- Job: hold the detent of a hand-turned 63 A switch and stop its shaft at both ends of a 60° turn. 30,000 a year.
- Datum: shaft axis, seen from the front. A hub of 12.2 mm turns on it; the detent wheel sweeps 11.1 mm radius.
- Two opposite slides, 12 × 12 mm, move radially on a line 30° below horizontal on the right. Their roller centres travel from 10.3 to 13.1 mm.
- Each slide's spring is 9.4 mm across and seats 4.2 mm outside the roller centre. At rest it must be 11.9 mm long; it pushes 33 to 49 N.
- Behind the wheel turns a steel plate, 2 mm thick, with two opposite arms 8 mm wide and 15 mm long from the axis. They swing 30° either side of horizontal and bring 4 Nm.
- M4 tie rods pass 23 mm left and right. The cover in front and the deck behind each bring spigots, 6.6 mm across and 4.5 mm long, round the rods.
- The cover also brings two blind bosses for the mounting screws, 8 mm across, 14 mm above and below the axis. They reach 10.2 mm into the housing. The wheel's 11.1 mm crests turn back about 24° short of the boss centres; only its lower parts, under 10 mm, pass them.
- At most 62 mm across and 19 mm long. Near live parts, −25 to +55 °C.

Two mechanisms share this piece, so I put a 2 mm floor between them: slides and wheel in front, stop plate behind. Both rooms open along the shaft, which lets a simple two-part mould form them in flame-retardant glass-filled PA6.

The slides run in 12.15 mm channels. The channel walls start 10 mm out, where their inner corners lie 11.7 mm from the axis and clear the wheel. Each spring bears on a wall 10.3 + 4.2 + 11.9 = 26.4 mm out. Ramps at the mouth lead the compressed springs down to it, and gussets tie the channels to the rod bosses.

Four lugs behind the floor face the arms at both ends of travel. At 4 Nm each arm pushes about 167 N at 12 mm radius, on roughly 4 × 2 mm: 21 MPa, which the filled nylon carries. Sockets with 0.1 mm play round the 4.3 mm rod holes take the spigots. The body is 58.5 mm across and 17 mm long.

The model, in CadQuery:

```python
"""Detent housing."""

from math import radians, tan
import cadquery as cq

DRAFT = 0.75
WALL = 2
THROW = 60
BORE = 12.6
HOUSING_D, DETENT_L, LID_H = 58.5, 23, 6
INDEX_TURN, INDEX_W, INDEX_L = 171, 0.8, 4.6
DECK, DETENT_TURN = -18.5, -30  # the housing's floor; the slides lie between tie rods and mounting screws
CHANNEL = 12.15
CHANNEL_FROM = 10
DETENT_WALL = 26.4
ARM_W = 8
PITCH = 18.1
LEAD_IN = 0.4
TIE_PITCH = 46
TIE_HOLE = 4.3
TIE_BOSS = 9.2
SPIGOT = 6.6
SPIGOT_H = 4.5


def level(z):
    return cq.Workplane("XY", origin=(0, 0, z))


def ties(beyond=0):
    x = (TIE_PITCH + beyond) / 2
    return [(-x, 0), (x, 0)]


def turned_at_ties(profile):
    """A turned shape on each tie rod's axis, from its half profile."""
    turned = cq.Workplane("XZ").polyline(profile).close().revolve(360, (0, 0), (0, 1))
    left, right = [turned.translate((x, y, 0)) for x, y in ties()]
    return left.union(right)


def tie_holes(z):
    """They widen both ways from the parting at z."""
    r = TIE_HOLE / 2
    wide = r + PITCH * tan(radians(DRAFT))
    return turned_at_ties([(0, -PITCH), (wide, -PITCH), (r, 0), (wide, PITCH), (0, PITCH)]).translate((0, 0, z))


def spigots(play=0):
    """They line the decks up before anything else meets, and sleeve the tie rods at each joint; with play, their sockets"""
    r, h = SPIGOT / 2 + play, SPIGOT_H + 2 * play
    slope = tan(radians(DRAFT))
    return turned_at_ties(
        [(0, 0), (r, 0), (r - (h - LEAD_IN) * slope, h - LEAD_IN), (r - h * slope - LEAD_IN, h), (0, h)]
    )


def spring_ramps(z, wall, turn):
    """They lead two opposite springs from a mouth at z down onto their walls"""
    return (
        cq.Workplane("XZ", origin=(0, 0, z))
        .polyline([(wall - 1, 0), (wall + 1, 0), (wall, -3), (wall - 1, -3)])
        .close()
        .extrude(3.5, both=True)
        .mirror("YZ", union=True)
        .rotate((0, 0, 0), (0, 0, 1), turn)
    )


def index_groove():
    """In the housing's rear edge, on the left, 9° above horizontal."""
    width = INDEX_W + 2 * INDEX_L * tan(radians(3))
    return (
        level(-DETENT_L)
        .transformed(rotate=(0, 0, INDEX_TURN))
        .center(HOUSING_D / 2, 0)
        .rect(width, width)
        .extrude(INDEX_L, taper=3)
    )


def inside(z, depth, taper=0):
    """The room within the housing's wall, around the tie bosses."""
    bosses = level(z).pushPoints(ties(TIE_BOSS)).slot2D(2 * TIE_BOSS, TIE_BOSS).extrude(depth, taper=-taper)
    return level(z).circle(HOUSING_D / 2 - WALL).extrude(depth, taper=taper).cut(bosses)


back = DECK - WALL
body = (
    level(back)
    .circle(HOUSING_D / 2)
    .extrude(-back - LID_H, taper=DRAFT)
    .union(level(back).circle(HOUSING_D / 2).extrude(-back - DETENT_L))
    .cut(inside(-LID_H, DECK + LID_H, DRAFT))  # wheel chamber
)

# channels that guide the slides on both sides of their rollers
middle = (CHANNEL_FROM + 30) / 2
channels = (
    cq.Sketch()
    .push([(-middle, 0), (middle, 0)])
    .rect(30 - CHANNEL_FROM, CHANNEL + 2 * WALL)
    .reset()
    .rect(2 * (DETENT_WALL - 0.05), CHANNEL, mode="s")
    .parray(TIE_PITCH / 2 + 3, -DETENT_TURN - 11, 360, 2)  # gussets to the tie bosses
    .rect(5, 2.4)
    .reset()
    .circle(HOUSING_D / 2 - 1, mode="i")
    .clean()
)
body = body.union(
    level(DECK)
    .transformed(rotate=(0, 0, DETENT_TURN))
    .placeSketch(channels)
    .extrude(-DECK - LID_H, taper=0.5)
)
body = body.cut(spring_ramps(-LID_H, DETENT_WALL, DETENT_TURN))

# room for the stop plate, with a lug at each arm's two ends of travel
room = inside(-DETENT_L, back + DETENT_L)
for s in (1, -1):
    y = s * (ARM_W + 2.4) / 2
    room = room.cut(
        level(-DETENT_L)
        .transformed(rotate=(0, 0, s * THROW / 2))
        .pushPoints([(20, y), (-20, -y)])
        .rect(20, 2.4)
        .extrude(back + DETENT_L)
    )
body = body.cut(room)

sockets = spigots(0.1)
result = (
    body.cut(sockets.rotate((0, 0, 0), (1, 0, 0), 180).translate((0, 0, -LID_H)))
    .cut(sockets.translate((0, 0, -DETENT_L)))
    .cut(tie_holes(back))
    .cut(index_groove())
    .cut(level(0).circle(BORE / 2).extrude(-2 * DETENT_L))
)
```
